Base of a tape library robot: it slides 400 mm along y and carries a cage that turns 95° each way. Datum: turning axis x = y = 0, floor z = 0.

- Guide strip on x = 0: head 14 wide, z 2 to 3.6, stem 9.
- Floor rack, module 0.8: pitch line x = 70, top z = 3.6. Its end stops, x 73 to 81 and up to z = 6.3, meet the gearbox's end walls at y = 51 and, after 400 mm, 498.
- Feed cable, 11 wide, on x = -18: clamp on the sled at y = 113; floor socket, 16 wide and 2 high, at y = 320, over which the sled passes.
- Shoes, 8 mm, at (±60, -32) and (±60, 42).
- Thrust bearing 65 x 90, underside z = 11.
- Pivot bush, 10 mm, head 13 below; pulls up 219 N always.
- Ring gear on z = 6: pegs at radius 50, 109° and 254°; screws at 125°, 169°, 229°, 289°.
- Cage: underside z = 16, radius 101; its lug, to be stopped, is 3 wide, radius 47.5 to 54, down to z = 13.2, at 45° in mid-turn.
- Motor, 20 mm, at (91, 80); gear pins, 2 mm, at (76.2, 82.6), (61.2, 81.9), (62.8, 67).
- Sensors at (0, 64), (0, 77.75), (35.9, 35.9); board 52 x 21 at (-2, 96).
- Fifteen wires pass beneath the thrust bearing to the pivot.

Tilting load 8 N m. Aisle 205 wide. 2,000 yearly.

A spring load of 219 N that never rests would make plastic creep, and 8 N m of tilt would flex it. Die-cast aluminium holds its shape, and one casting joins all these seats.

The plate is 2 mm thick from z = 4, which clears the strip by 0.4. Six claws, 10 long, reach under the strip's lips with 0.1 of play. A window above each lets the mould's two halves form it without slides.

The thrust bearing sits on a ring at z = 11, cored from below so that its walls stay thin. A 64.8 mm spigot centres the bearing; inside it is a well for the wires, which enter by a notch. The gearbox is a box open below, with the motor on its deck.

Two posts meet the cage's lug 95° either way. Walls have 2° of draft or more, except the short spigot. The pivot bore, pin holes and screw holes are drilled after casting, since they need true sizes; the bore and the pin holes are then reamed, to 10 and 1.98 mm, for their press fits. The thrust bearing's seat must be faced to z = 11, since the bearing's thin washer needs a flat bed. `sled_casting` draws it at that height already, with nothing to cut away, so the mould must add 0.3 mm there.

The part in build123d (millimetres):

```python
"""Sled."""

from math import acos, atan2, cos, degrees, dist, radians, sin, tan
from build123d import *

WALL, THIN, RIB = 2, 1.8, 1.5
DRAFT = 0.6
CAST_DRAFT = 2
NO_DRAFT = 3
CAST_R = 0.8
SLIP = 0.2
PILOT_CAST = 1.9
CLEAR_S = 2.4
BOSS_S = 4.6
SINK_M2 = 4.4
SLED_Z = 4
DECK_TOP = 15.4
BASE_Z = 16
SLED_TOP, DECK_Z = SLED_Z + WALL, DECK_TOP - THIN
TURN = 95
FINE = 0.5
COARSE = 0.8
PINION_N = 12
WHEEL_N = 48
SLIDE_N = 56
CAM_N = 44
CLIMB_N = 60
SLED_N = 18
STEP = 3
END_PLAY = 0.1
PIN_SEAT = 1.98
STAGE, SLIDE_STAGE, CAM_STAGE, CLIMB_STAGE = (FINE * (PINION_N + n) / 2 for n in (WHEEL_N, SLIDE_N, CAM_N, CLIMB_N))
MOTOR_PILOT = 8
MOTOR_SCREWS = 14


def toward(at, length, angle):
    return at[0] + length * cos(radians(angle)), at[1] + length * sin(radians(angle))


def bearing(a, b):
    return degrees(atan2(b[1] - a[1], b[0] - a[0]))


def between(a, b, from_a, from_b, side):
    """The centre of the gear that meshes with those at a and b."""
    span = dist(a, b)
    return toward(a, from_a, bearing(a, b) + side * degrees(acos((from_a**2 + span**2 - from_b**2) / (2 * from_a * span))))


STRIP_W = 14
STRIP_STEM = 9
STRIP_LIP_Z = 2
STRIP_PITCH = 27.5
FLOOR_RACK_X = 70
SLED_R, SLED_ARM_W, SLED_RIB_Z, SLED_BOSS_Z, SLED_TAIL, SLED_WING = 55, 16, 1, 2.5, (-12, 47, 40, 106), (-28, -8, 85, 118)
GEARBOX_X, GEARBOX_Y, GEARBOX_R = (46, 100), (51, 98), 4
SLED_MOTOR = (91, 80)
SLED_GEAR_1 = toward(SLED_MOTOR, STAGE, 170)
SLED_GEAR_3 = (FLOOR_RACK_X - COARSE * SLED_N / 2, 67)
SLED_GEAR_2 = between(SLED_GEAR_1, SLED_GEAR_3, STAGE, STAGE, -1)
SLED_GEARS, SLED_PLANES = [SLED_GEAR_1, SLED_GEAR_2, SLED_GEAR_3], [DECK_Z - 0.9 - k * STEP for k in range(3)]
SLED_SHOES, SHOE_D, SHOE_PEG, SHOE_HEAD = [(x, y) for y in (-32, 42) for x in (-60, 60)], 8, 3.8, 5.4
CLAW_Y, CLAW_L, CLAW_PLAY, CLAW_Z = (-52, 52, 98), 10, 0.1, 0.4
SECTOR_AT = 199
RING_LUG_R = 50
PEG_D = 2.5
RING_SCREWS = [toward((0, 0), RING_LUG_R, SECTOR_AT + a) for a in (-74, -30, 30, 90)]  # their tips pass beside the floor socket
RING_PEGS = [toward((0, 0), RING_LUG_R, a) for a in (109, 254)]
LUG_AT = 45
LUG_R = (47.5, 54)
LUG_W = 3
STOP_T = 3.5
SENSOR_EAR = 9
SENSOR_WINDOW = 5
STRIP_SENSOR_Z = 7.5
TURN_SENSOR_Z = 9
SLED_SENSORS, TURN_SENSOR = [(0, 64 + k * STRIP_PITCH / 2) for k in range(2)], toward((0, 0), sum(LUG_R) / 2, LUG_AT)
SLED_BOARD_AT = (-2, 96)
SLED_BOARD_Z = 8.5
SLED_BOARD_HOLES = [(-22.5, -7), (14, 0)]
THRUST_BORE = 65
THRUST_H = 5
PIVOT_D = 10
PIVOT_Z = 12
THRUST_Z, SPIGOT_D, SPIGOT_TOP, SEAT_R, WELL_FLOOR = BASE_Z - THRUST_H, THRUST_BORE - SLIP, 14, 44, 6.5
BUSH_Z = 4.1
BUSH_HEAD = (13, 1.2)
BUSH_BOSS = 16
BUSH_BOSS_TOP = PIVOT_Z - 0.5
LOOP_NOTCH = (22, 8)


def outline(*points):
    with BuildSketch() as sketch:
        Polygon(*points, align=None)
    return sketch.sketch


def rect(x0, x1, y0, y1, r=0):
    with BuildSketch() as sketch:
        with Locations(((x0 + x1) / 2, (y0 + y1) / 2)):
            RectangleRounded(abs(x1 - x0), abs(y1 - y0), r) if r else Rectangle(abs(x1 - x0), abs(y1 - y0))
    return sketch.sketch


def pad(at, w, h, r=0):
    return rect(at[0] - w / 2, at[0] + w / 2, at[1] - h / 2, at[1] + h / 2, r)


def discs(d, *centres):
    with BuildSketch() as sketch:
        with Locations(*(centres or [(0, 0)])):
            Circle(d / 2)
    return sketch.sketch


def moved(points, by):
    return [(x + by[0], y + by[1]) for x, y in points]


def pull(sketch, start, end, plane=Plane.XY, draft=DRAFT, mode=Mode.ADD, r=0):
    """Extrudes a sketch from start to end along the plane's normal, drafts its sides toward the end, and rounds the end's edges with r."""
    root = plane.offset(start)
    way = root.z_dir if end > start else -root.z_dir
    solids = [extrude(root * face, abs(end - start), way, mode=Mode.PRIVATE).solid() for face in sketch.faces()]
    if draft >= CAST_DRAFT or draft and abs(end - start) > NO_DRAFT + 1e-6:
        solids = [s.draft([f for f in s.faces() if abs(f.normal_at().dot(way)) < 0.5], Plane(root.origin, z_dir=way), draft) for s in solids]
    if r:
        solids = [s.fillet(r, s.faces().sort_by(Axis(root.origin, way))[-1].edges()) for s in solids]
    add(solids, mode=mode)


def pierce(sketch, start, end, plane=Plane.XY):
    pull(sketch, start, end, plane, 0, Mode.SUBTRACT)


def cast(sketch, start, end, r=0):
    pull(sketch, start, end, draft=CAST_DRAFT, r=r)


def cored(sketch, start, end, r=0):
    pull(sketch, start, end, draft=2 * CAST_DRAFT, mode=Mode.SUBTRACT, r=r)


def foot_edges(part, sketch, level):
    """The edges along which a feature of that outline stands on its face."""
    foot = Pos(0, 0, level) * sketch.wire()
    return [edge for edge in part.edges() if foot.distance_to(edge @ 0.5) < 0.01]


def seat(at, level, way=1, angle=0, plane=Plane.XY):
    """A place on a plane: +z along its normal or against it, +x at the angle."""
    return plane.location * Pos(*at, level) * Rot(0, 0, angle) * Rot(0 if way > 0 else 180, 0, 0)


def spin(*points, mode=Mode.ADD, at=(Location(),)):
    """Revolves a profile of (radius, z) about z."""
    solid = revolve(Plane.XZ * outline(*points), Axis.Z, mode=Mode.PRIVATE)
    add([place * solid for place in at], mode=mode)


def countersink(places, head, hole, length, sunk=0):
    """Countersunk holes; each place's +z points out of the face."""
    cone = [(head / 2, -sunk)] if sunk else []
    spin((0, -length), (hole / 2, -length), (hole / 2, -sunk - (head - hole) / 2), *cone, (head / 2, 0), (0, 0), mode=Mode.SUBTRACT, at=places)


def motor_screws(at, angle=90):
    return [toward(at, side * MOTOR_SCREWS / 2, angle) for side in (-1, 1)]


def motor_seat(at, level, way, thickness, plane=Plane.XY):
    """Pilot hole and two countersunk holes for a motor; level is the face that the screws enter, way points out of it."""
    pierce(discs(MOTOR_PILOT + 0.1, at), level, level - way * thickness, plane)
    countersink([seat(p, level, way, plane=plane) for p in motor_screws(at)], SINK_M2, 2.2, thickness)


def sensor_screw(at, angle=0):
    return toward(at, SENSOR_EAR, angle)


def gearbox_outline(inset=0):
    return rect(GEARBOX_X[0] + inset, GEARBOX_X[1] - inset, GEARBOX_Y[0] + inset, GEARBOX_Y[1] - inset, GEARBOX_R - inset)


def claws(inner, outer, length):
    return Sketch([rect(side * inner, side * outer, y - length / 2, y + length / 2) for side in (-1, 1) for y in CLAW_Y])


def claw_windows():
    return claws(STRIP_STEM / 2 - 0.5, CLAW_X + (SLED_TOP - STRIP_LIP_Z) * tan(radians(CAST_DRAFT)), CLAW_L + 1)


def loop_notch(wider=0):
    return pad((LOOP_NOTCH[0], SEAT_R / 2 + 5), LOOP_NOTCH[1] + wider, SEAT_R - 10)


def seat_hollow(wider=0):
    """The thrust bearing's seat is a channel, open below."""
    return discs(2 * (SEAT_R - WALL) + wider) - discs(SPIGOT_D - wider) - loop_notch(2 * WALL - wider)


CLAW_X = STRIP_W / 2 + CLAW_PLAY
STRIP_SENSOR_SCREWS, TURN_SENSOR_SCREW = [sensor_screw(at) for at in SLED_SENSORS], sensor_screw(TURN_SENSOR, LUG_AT - 90)
SLED_POSTS = moved(SLED_BOARD_HOLES, SLED_BOARD_AT)
SLED_PILOTS = [(RING_SCREWS, SLED_TOP), (STRIP_SENSOR_SCREWS, STRIP_SENSOR_Z), ([TURN_SENSOR_SCREW], TURN_SENSOR_Z), (SLED_POSTS, SLED_BOARD_Z)]


def sled_casting():
    """Cast in aluminium, since it bears the pivot's springs for life and the cage's lean at each push"""
    arms = [Rot(0, 0, bearing((0, 0), at)) * rect(0, dist((0, 0), at) + SLED_ARM_W / 2, -SLED_ARM_W / 2, SLED_ARM_W / 2, 6) for at in SLED_SHOES]
    ribs = [Rot(0, 0, bearing((0, 0), at)) * rect(SEAT_R - WALL, dist((0, 0), at) - SHOE_D / 2 - 0.5, -RIB, RIB, 1) for at in SLED_SHOES]
    nose, web = pad((0, CLAW_Y[0]), -2 * SLED_TAIL[0], CLAW_L + 6, 2), rect(GEARBOX_X[0], SLED_SHOES[3][0] + 4, SLED_TAIL[2], GEARBOX_Y[0] + GEARBOX_R)
    with BuildPart() as sled:
        cast(discs(2 * SLED_R) + arms + nose + web + rect(*SLED_TAIL, 2) + rect(*SLED_WING, 2) + gearbox_outline(), SLED_Z, SLED_TOP)
        cast(Sketch(ribs), SLED_Z, SLED_RIB_Z)
        # gearbox, open below, with the motor on its deck
        cast(gearbox_outline(), SLED_Z, DECK_TOP, CAST_R)
        cored(gearbox_outline(THIN), SLED_Z, DECK_Z, CAST_R)
        cast(discs(BOSS_S, SLED_GEAR_1), DECK_TOP, DECK_TOP + STEP)
        for at, level in zip(SLED_GEARS, SLED_PLANES):
            cast(discs(BOSS_S, at), DECK_Z, level + END_PLAY)
        # claws under the lips of the guide strip, each below a window
        cast(claws(STRIP_STEM / 2 + 0.5, CLAW_X + CLEAR_S, CLAW_L), SLED_Z, CLAW_Z)
        pull(claw_windows(), SLED_TOP, STRIP_LIP_Z - CLAW_PLAY, draft=CAST_DRAFT, mode=Mode.SUBTRACT)
        # seat and spigot of the thrust bearing, and the well in which the harness winds
        cast(discs(2 * SEAT_R), SLED_TOP, THRUST_Z)
        fillet(foot_edges(sled, discs(2 * SEAT_R), SLED_TOP), CAST_R)
        spin((0, THRUST_Z), (SPIGOT_D / 2, THRUST_Z), (SPIGOT_D / 2, SPIGOT_TOP - 0.5), (SPIGOT_D / 2 - 0.5, SPIGOT_TOP), (0, SPIGOT_TOP))
        cored(discs(SPIGOT_D - 2 * RIB), SPIGOT_TOP, WELL_FLOOR, CAST_R)
        cored(loop_notch() & discs(2 * SEAT_R + 4), SPIGOT_TOP, WELL_FLOOR)
        cored(seat_hollow(), SLED_Z, THRUST_Z - WALL, CAST_R)
        # seat of the pivot bush
        cast(discs(BUSH_BOSS), WELL_FLOOR, BUSH_BOSS_TOP)
        fillet(foot_edges(sled, discs(BUSH_BOSS), WELL_FLOOR), CAST_R)
        cored(discs(BUSH_HEAD[0] + 0.6), SLED_Z, BUSH_Z + BUSH_HEAD[1])
        cored(discs(PIVOT_D - 0.8), BUSH_BOSS_TOP, BUSH_Z + BUSH_HEAD[1])
        # ring gear's pegs and bosses, and the turntable's two stops
        cast(discs(PEG_D, *RING_PEGS), SLED_TOP, SLED_TOP + WALL)
        cast(discs(BOSS_S, *RING_SCREWS), SLED_Z, SLED_BOSS_Z)
        face = LUG_W / 2 - (BASE_Z - SLED_TOP) * tan(radians(CAST_DRAFT))
        cast(Sketch([Rot(0, 0, LUG_AT + side * TURN) * rect(*LUG_R, side * face, side * (face + STOP_T)) for side in (-1, 1)]), SLED_TOP, BASE_Z - 0.5)
        # sensors and board
        for places, top in SLED_PILOTS[1:]:
            cast(discs(BOSS_S, *places), SLED_TOP, top)
        cored(Sketch([pad(at, SENSOR_WINDOW, SENSOR_WINDOW, 0.8) for at in SLED_SENSORS]), SLED_TOP, SLED_Z)
    return sled.part


with BuildPart() as sled:
    add(sled_casting())
    pierce(discs(PIVOT_D), SLED_Z, BUSH_BOSS_TOP)
    motor_seat(SLED_MOTOR, DECK_Z, -1, THIN)
    pierce(discs(PIN_SEAT, *SLED_GEARS), SLED_Z, DECK_TOP + STEP)
    for places, top in SLED_PILOTS:
        pierce(discs(PILOT_CAST, *places), 0, top)
    countersink([seat(at, SLED_TOP) for at in SLED_SHOES], SHOE_HEAD, SHOE_PEG + SLIP, WALL)

result = sled.part
```
